The small gear in the last reduction of a toy tractor is wanted.

- Mating gear: 38 teeth, module 1, 20 degrees, acetal. It can be cut to suit. Its teeth span 14.5 to 20.5 mm from the tractor's centre line.
- Ratio: a little over 3. The shafts' holes are 25.4 mm apart, but under load the shafts close to about 25.0 mm.
- Shaft: 3.2 mm square steel with 0.7 mm corners. A rubber collar on it ends 11.1 mm from the centre line, and the pinion should stop against it.
- Torque up to 9.5 mN·m at about 880 rpm, dry and open to dust.
- A child pushes it on and pulls it off by hand, many times, without tools or loose fasteners.
- 12,000 a year.

Centres of 25.0 mm at module 1 make 50 teeth, so 38 leave 12 here, a ratio of 3.17. Twelve standard teeth would be undercut. Avoiding that needs an outward shift of at least 0.30 module, and I use 0.35. The gear must be cut with the same 0.35 inward, or the pair would bind at 25.0 mm, and its teeth made 0.25 mm thinner for backlash.

The tooth force is only 9.5/6 = 1.6 N, so wear and noise choose the material. PA6 runs well dry against acetal, and moulding gives teeth and hub in one shot.

The face is 7 mm wide and, in its nominal place, covers the whole 6 mm of the mating gear.

The square bore drives with 0.1 mm of play. Two springy jaws, 7.4 mm long, grip the shaft's flats and hold the pinion along it. Standing wholly outside, they would push the teeth out of line with the gear, so they start in a well inside the pinion and only their last 2.5 mm stick out, up to the collar. About 1 mm of wall remains between the well and the tooth roots.

The model, in CadQuery:

```python
"""Pinion, about Z. z = 0 is the middle of its teeth, 17.0 mm from the tractor's centre line; the jaws point to -Z, toward that line."""

from math import acos, cos, pi, radians, sin, tan
import cadquery as cq

BEAM = 12.5
DRAFT, CORE_DRAFT = 1, 0.6
SHAFT = 3.2
END_FLOAT = 0.3
HUB_PLAY, HUB_CORNER, HUB_LEAD_IN = 0.1, 0.6, 0.5  # the play is that at the jaws' root
JAW_GRIP = 0.25  # as moulded, the jaws stand so much closer than the shaft's flats
JAW_L, JAW_SLIT, JAW_GAP, JAW_BLEND = 7.4, 1.1, 1, 0.3
JAW_MOUTH, JAW_LAND, JAW_RAMP = 3.4, 1, 1.2
PINION_JAWS = (5.8, 5.6)
SMALL_HUB_L = BEAM / 2 - END_FLOAT  # from the pinion's middle to its jaws' tips
MODULE, PRESSURE_ANGLE, ROOT_R, DEDENDUM = 1, 20, 0.3, 1.4
PINION_TEETH, PINION_W, PROFILE_SHIFT = 12, 7, 0.35
PINION_HUB = (PINION_W / 2, JAW_L - SMALL_HUB_L, PINION_JAWS)


def hub_bore(face, root):
    """A square funnel that turns the shaft into line, the loose square, a ramp, the land that grips, and the jaws' mouth."""
    tight, land = SHAFT - JAW_GRIP, root - JAW_L + HUB_LEAD_IN
    loose = [(z, SHAFT + HUB_PLAY + 2 * (z - root) * tan(radians(CORE_DRAFT))) for z in (face - HUB_LEAD_IN, land + JAW_LAND + JAW_RAMP)]
    squares = [(face, loose[0][1] + 2 * HUB_LEAD_IN), *loose, (land + JAW_LAND, tight), (land, tight), (root - JAW_L, JAW_MOUTH)]
    sections = [
        cq.Sketch().rect(size, size).vertices().fillet(HUB_CORNER).moved(cq.Location(cq.Vector(0, 0, z)))
        for z, size in squares
    ]
    return cq.Workplane("XY").placeSketch(*sections).loft(ruled=True)


def recess(d, depth, blend):
    cone = cq.Solid.makeCone(d / 2 - depth * tan(radians(DRAFT)), d / 2, depth)
    return cq.Workplane(obj=cone).edges("<Z").fillet(blend)


def boss(rise, foot_d, top_d, blend):
    """Blended into the web, and sunk into it by that blend."""
    foot = foot_d / 2 + blend + 0.1
    return (
        cq.Workplane("XZ")
        .polyline([(0, -blend), (foot, -blend), (foot, 0), (foot_d / 2, 0), (top_d / 2, rise), (0, rise)])
        .close()
        .revolve(360, (0, 0), (0, 1))
        .edges(cq.selectors.RadiusNthSelector(1))  # the corner between the boss and the web
        .fillet(blend)
    )


def jaws(root_d, tip_d):
    """Slit across two corners of the square, so that each jaw is a vee that presses two flats and centres the hub."""
    profile = (
        cq.Sketch()
        .trapezoid(JAW_SLIT + 2 * JAW_L * tan(radians(CORE_DRAFT)), JAW_L, 90 - CORE_DRAFT)
        .vertices(">Y")
        .fillet(JAW_BLEND)
    )
    slit = (
        cq.Workplane(cq.Plane(origin=(0, 0, JAW_L / 2), xDir=(1, 1, 0), normal=(-1, 1, 0)))
        .placeSketch(profile)
        .extrude(root_d, both=True)
    )
    return boss(JAW_L, root_d, tip_d, JAW_BLEND).cut(slit)


def hubbed(body, back, face, root, jaw_sizes):
    """Stands the jaws on a body whose back lies at z = back, in a well if their root lies deeper, and bores the hub."""

    def stand(part):
        return part.rotate((0, 0, 0), (1, 0, 0), 180).translate((0, 0, root))

    depth = root - back
    if depth > 0:
        body = body.cut(stand(recess(jaw_sizes[0] + 2 * (JAW_GAP + depth * tan(radians(DRAFT))), depth, JAW_BLEND)))
    return body.union(stand(jaws(*jaw_sizes))).cut(hub_bore(face, root))


def toothed(teeth, shift, width):
    """An involute spur blank with round roots; one tooth points along +X."""
    alpha, pitch_r = radians(PRESSURE_ANGLE), MODULE * teeth / 2
    base_r, tip_r, root_r = pitch_r * cos(alpha), pitch_r + MODULE * (1 + shift), pitch_r - MODULE * (DEDENDUM - shift)
    thickness = MODULE * (pi / 2 + 2 * shift * tan(alpha))

    def half_angle(r):
        roll = acos(min(base_r / r, 1))
        return thickness / (2 * pitch_r) + tan(alpha) - alpha - tan(roll) + roll

    def polar(r, angle):
        return (r * cos(angle), r * sin(angle))

    foot_r = root_r + ROOT_R
    radii = [foot_r + (tip_r - foot_r) * i / 5 for i in range(6)]
    outline = cq.Workplane("XY")
    for n in range(teeth):
        at, step = 2 * pi * n / teeth, 2 * pi / teeth
        rising = [polar(r, at - half_angle(r)) for r in radii]
        falling = [polar(r, at + half_angle(r)) for r in reversed(radii)]
        outline = (
            outline.spline(rising)
            .threePointArc(polar(tip_r, at), falling[0])
            .spline(falling)
            .threePointArc(polar(root_r, at + step / 2), polar(foot_r, at + step - half_angle(foot_r)))
        )
    return outline.close().extrude(width / 2, both=True)


result = hubbed(toothed(PINION_TEETH, PROFILE_SHIFT, PINION_W), -PINION_W / 2, *PINION_HUB)
```
